The upper arm of a rover's manipulator is a round aluminium tube, 60 mm outside and 2 mm thick. At each end it must join a pair of flat cheeks that carry the joint. Design the end piece between them, the same for both ends.

Datum is the tube's end, on its axis.
- The tube has four 5.2 mm holes round it, 13 mm from the end.
- The cheeks are 8 mm plates with inner faces 22 mm to either side of the axis. They stop 3 mm short of the tube's end.
- Each cheek has two M5 clearance holes, 5.5 mm either side of its centre line, and seats for two 6 mm dowels, 14 mm either side. All lie 10 mm beyond the tube's end.

In the plane of the cheeks, the shoulder's drive can bring a moment of 90 N m, which both cheeks share, and the elbow's drive 70 N m, which one cheek takes alone. Nothing may stand out past the tube's diameter except the cheeks and screw heads. Two a year.

One end must fit a round tube and the other two flat plates, so I turn the piece from 6061-T6 and mill two flats on its head, 44 mm apart.

A 38 mm long spigot goes into the tube with 0.1 mm of play for epoxy. Four M5 screws through the tube's holes back up the bond. The spigot's wall is 6 mm where these threads are and thins to 2 toward its end, which saves mass. A 3 mm collar of the full 60 mm separates tube and cheeks.

The moment is too much to leave to screw friction alone, so dowels carry it. At the shoulder, 90 N m over two cheeks and a 28 mm spacing is 1600 N a dowel. At the elbow, 70 N m on one cheek is 2500 N. Set 6 mm deep, a 6 mm dowel then presses on the aluminium with about 70 MPa on average, a quarter of its yield strength. Their holes are reamed right through the head, which puts both cheeks in line. Two M5 threads in each flat, 9 mm deep, pull the cheeks tight. A 16 mm bore runs through the head.

CAD program (CadQuery, mm):

```python
"""Tube plug."""

import cadquery as cq

BOTH = (-1, 1)
PITCH = {5: 0.8}  # ISO 261 coarse threads
EDGE = 0.4  # lead-in on turned edges
TIGHT = -0.02
BOND = 0.1  # play of a spigot that is bonded with epoxy

CHEEK_IN = 22
UPPER_D = 60
ARM_WALL = 2
PLUG_HEAD, PLUG_COLLAR, PLUG_SPIGOT, PLUG_SCREWS = 14, 3, 38, 13
CHEEK_SCREWS, CHEEK_DOWELS = 5.5, 14  # from the middle of a cheek

spigot, low = UPPER_D - 2 * ARM_WALL - BOND, -PLUG_COLLAR - PLUG_HEAD
middle = -PLUG_COLLAR - PLUG_HEAD / 2
head_r, spigot_r = UPPER_D / 2, spigot / 2
hole_r, bore_r, mouth_r = 16 / 2, spigot_r - 6, spigot_r - 2
step = PLUG_SCREWS + 5

# Half section of the turned piece, with a lead-in on each edge
plug = (
    cq.Workplane("XZ")
    .polyline([
        (hole_r + EDGE, low),
        (head_r - EDGE, low),
        (head_r, low + EDGE),
        (head_r, -EDGE),
        (head_r - EDGE, 0),
        (spigot_r, 0),
        (spigot_r, PLUG_SPIGOT - EDGE),
        (spigot_r - EDGE, PLUG_SPIGOT),
        (mouth_r + EDGE, PLUG_SPIGOT),
        (mouth_r, PLUG_SPIGOT - EDGE),
        (mouth_r, step),
        (bore_r + EDGE, step),
        (bore_r, step - EDGE),
        (bore_r, -PLUG_COLLAR),
        (hole_r + EDGE, -PLUG_COLLAR),
        (hole_r, -PLUG_COLLAR - EDGE),
        (hole_r, low + EDGE),
    ])
    .close()
    .revolve(360, (0, 0), (0, 1))
)

for s in BOTH:
    # Flat for a cheek
    plug = plug.cut(
        cq.Workplane("XY")
        .box(2 * UPPER_D, UPPER_D - CHEEK_IN, PLUG_HEAD)
        .translate((0, s * (UPPER_D + CHEEK_IN) / 2, middle))
    )
    # Blind threads, with the core hole three pitches deeper
    flat = cq.Plane(origin=(0, s * CHEEK_IN, middle), xDir=(1, 0, 0), normal=(0, -s, 0))
    for d, depth in ((5 - PITCH[5], 9 + 3 * PITCH[5]), (5, 9)):
        plug = plug.cut(
            cq.Workplane(flat)
            .pushPoints([(k * CHEEK_SCREWS, 0) for k in BOTH])
            .circle(d / 2)
            .extrude(depth)
        )

# Dowel holes from flat to flat
plug = plug.cut(
    cq.Workplane("XZ", origin=(0, 0, middle))
    .pushPoints([(k * CHEEK_DOWELS, 0) for k in BOTH])
    .circle((6 + TIGHT) / 2)
    .extrude(CHEEK_IN, both=True)
)

# Four radial screw holes through the spigot's wall
for plane in ("XZ", "YZ"):
    plug = plug.cut(
        cq.Workplane(plane, origin=(0, 0, PLUG_SCREWS))
        .circle(5 / 2)
        .extrude(UPPER_D / 2, both=True)
    )

result = plug
```
